The user sets an air regulator with a knob. This part turns with the knob and drives a nut down onto the spring. Heights are from the underside of the bonnet's roof.
- Turn in the roof's 10.3 mm hole, 4 mm long, and push up on a 24×12×1.5 mm thrust washer with 980 N.
- Take an estimated 1.1 N·m from the knob's 7.45 mm square socket, which has 1.2 mm corner radii, runs from 4 to 15.2 mm, and lifts 4 mm.
- Drive an M10×1.5 nut, 11 mm long and kept from turning, down 15.75 mm from −3.5 mm (its top). Clockwise must lower it.
- Hold an M8 lock nut, 9.2 mm high, that stops it with its lower end at −30.25 mm.
- Below the nut, stay within the spring's 16.2 mm bore and above −54 mm.
- Greased, 0 to 80 °C; 8,000 a year.

Everything here is round except the drive, so the screw is turned from free-cutting steel bar, and the square is milled afterwards. Zinc plating keeps rust off.

The thread is left-handed, because a clockwise turn must send the nut down. A 16 mm collar, 2 mm thick, passes the thrust to the washer. They overlap from 12 to 16 mm diameter, so 980 N over 88 mm² gives 11 MPa. The thinnest section that carries the spring's load is the 8 mm thread relief under the collar: 980/50 = 20 MPa.

The lower end steps down to M8 for 12 mm. The travelling nut passes over it during assembly, and the lock nut then tightens against the step, which fixes the end of travel.

The square is 7 mm across flats and 11 mm long, so 6.5 mm stays in the socket when the knob is lifted. Its corners are turned down to 9 mm to clear the socket's rounded ones.

CAD program (build123d, mm):

```python
"""Adjusting screw. Z = 0 is the collar's top face, 1.5 mm below the underside of the bonnet's roof; COLLAR_Z and NUT_Z count from the regulator's port axis."""

from math import radians, tan
from build123d import *

STOCK = 0.4  # a hole's cuts start twice this far outside its mouth; this screw has no holes
COLLAR_Z, NUT_Z, NUT_END, LEAD, TURNS, SQUARE = 77.5, 73, -8.5, 1.5, 10.5, 7  # M10 left-hand adjusting screw
UP = (0, 0, 1)
CUT = Mode.SUBTRACT


def facing(at, way):
    """A plane that looks along a way; its x is the product's x, or level and toward y where the way has a share of x."""
    return Plane(at, x_dir=(-way[1] / way[0], 1, 0) if way[0] else (1, 0, 0), z_dir=way)


def turned(profile, mode=Mode.ADD, at=(0, 0, 0), way=UP):
    """Revolves a profile of (radius, height)."""
    axis = facing(at, way)
    with BuildSketch(Plane(at, x_dir=axis.x_dir, z_dir=-axis.y_dir)) as section:
        Polygon(*profile, align=None)
    return revolve(section.sketch, Axis(at, way), mode=mode)


def solid(profile):
    """A profile closed along its axis."""
    return [(0, profile[0][1]), *profile, (0, profile[-1][1])]


def pad(at, way, w, h, length, draft=1, mode=Mode.ADD, r=0):
    """A rectangular boss or pocket that narrows along its way."""
    with BuildSketch(facing(at, way)) as outline:
        RectangleRounded(w, h, r) if r else Rectangle(w, h)
    return extrude(outline.sketch, length, taper=draft, mode=mode)


def around(feature, count, mode=Mode.ADD, start=0):
    add([Rot(Z=start + 360 * k / count) * feature for k in range(count)], mode=mode)


def machine(holes):
    for at, way, cuts in holes:
        for tool, d, depth, _ in cuts:
            point = {"drill": d / 2 / tan(radians(59)), "sink": d / 2}.get(tool, 0)
            turned([(0, -2 * STOCK), (d / 2, -2 * STOCK), (d / 2, depth), (0, depth + point)], CUT, at, way)


def ring(r0, r1, z0, z1, mode=Mode.ADD):
    return turned([(r0, z0), (r1, z0), (r1, z1), (r0, z1)], mode)


def spindle(profile, grooves=(), holes=()):
    """A turned piece: its outline, its grooves (radius, from, to) and its holes."""
    with BuildPart() as piece:
        turned(solid(profile))
        for groove in grooves:
            ring(20, *groove, CUT)
        machine(holes)
    return piece.part


STOP_Z = NUT_Z - COLLAR_Z + NUT_END - LEAD * TURNS  # an M8 lock nut ends the travelling nut's way
SCREW_LOW = [(3.2, STOP_Z - 12), (4, STOP_Z - 11.2), (4, STOP_Z), (5, STOP_Z), (5, -2), (8, -2)]
SQUARE_Z, SQUARE_R = 5, 4.5  # the square's corners are turned off, to clear the round corners of the knob's socket
SCREW_HIGH = [(SQUARE_R - 0.5, 16), (SQUARE_R, 15.5), (SQUARE_R, SQUARE_Z), (5, SQUARE_Z - 0.5), (5, 0), (8, 0)]
SCREW_GROOVES = [(3.2, STOP_Z - 2, STOP_Z), (4, -5, -2)]  # thread reliefs

with BuildPart() as screw:
    add(spindle(SCREW_LOW + SCREW_HIGH[::-1], SCREW_GROOVES))
    around(pad((SQUARE, 0, SQUARE_Z), UP, SQUARE, 20, 12, 0, Mode.PRIVATE), 4, CUT)

result = screw.part
```
